Needed: the seat for a positioner's column on top of a hollow beam, 300 a year.

Datum: the middle of the column's foot, x along the beam.

- The beam is rectangular steel tube, 120 wide with 5 mm walls, closed underneath. It runs from x = -520 to x = 230.
- The foot is 450 x 130 mm and stands on 2 mm shims. It must stand flat, though the beam is welded.
- Four M16 x 40 screws come down at x = ±206, y = ±39. Washer, foot and shim take up 24 mm of their length. Nobody can reach a nut inside the beam.
- Two 10 mm dowels fix the foot once it is aligned, at (-174, -39) and (174, 39).
- The tilt drive tries to tip the column along x with up to 3900 N m.
- Indoor use, with weld spatter.

Tipping puts 3900 / 0.412 = 9.5 kN on one pair of screws, 4.7 kN each. The tube's 5 mm wall would give an M16 thread two and a half turns, so the threads need a plate of their own.

I cut it by laser from 20 mm S235, 750 x 120 mm, to cover the whole beam, and weld it on. The heat bends both, so the top is faced only then, down to 19 mm. The threads go right through. The screws enter 16 mm, one diameter, and stop 3 mm above the tube, which therefore needs no holes.

The two dowel holes are drilled and reamed through the foot, with the column aligned and screwed down, to the 9.98 mm that grips the dowels in the foot. Then the column is lifted off and the plate's holes alone are opened to 10.02 mm: a reamer of that size sent through the foot would spoil its grip. They keep the position that the shims have found.

The model, in build123d:

```python
"""Beam plate."""

import math
from build123d import *

def corners(width, height, about=(0, 0)):
    return [(about[0] + i * width / 2, about[1] + j * height / 2) for i, j in ((-1, -1), (1, -1), (1, 1), (-1, 1))]


BEAM_X = (-520, 230)
BEAM = (120, 60)
BEAM_PLATE_T = 19
COLUMN_BOLTS = corners(412, 78)
COLUMN_DOWELS = [(-174, -39), (174, 39)]
DOWN = (Align.CENTER, Align.CENTER, Align.MAX)
MIDDLE = [(0, 0)]


def level(z):
    return Pos(0, 0, z)


def sink(face, d, depth, points=MIDDLE):
    with Locations(*[face * Pos(*p) for p in points]):
        Cylinder(d / 2, depth, align=DOWN, mode=Mode.SUBTRACT)


def outline(points, radius=0, which=None):
    """A polygon with its corners rounded: all, or those of the given numbers."""
    face = Face(Wire.make_polygon(points))
    face = face if face.normal_at().Z > 0 else Face(Wire.make_polygon(points[::-1]))
    spots = points if which is None else [points[k] for k in which]
    return face.fillet_2d(radius, [v for v in face.vertices() if any(math.dist((v.X, v.Y), p) < 1e-6 for p in spots)]) if radius else face


BEAM_L = BEAM_X[1] - BEAM_X[0]

with BuildPart() as plate:
    extrude(outline(corners(BEAM_L, BEAM[0], (sum(BEAM_X) / 2, 0)), 2), BEAM_PLATE_T)
    sink(level(BEAM_PLATE_T), 16, BEAM_PLATE_T, COLUMN_BOLTS)
    sink(level(BEAM_PLATE_T), 10.02, BEAM_PLATE_T, COLUMN_DOWELS)

result = plate.part
```
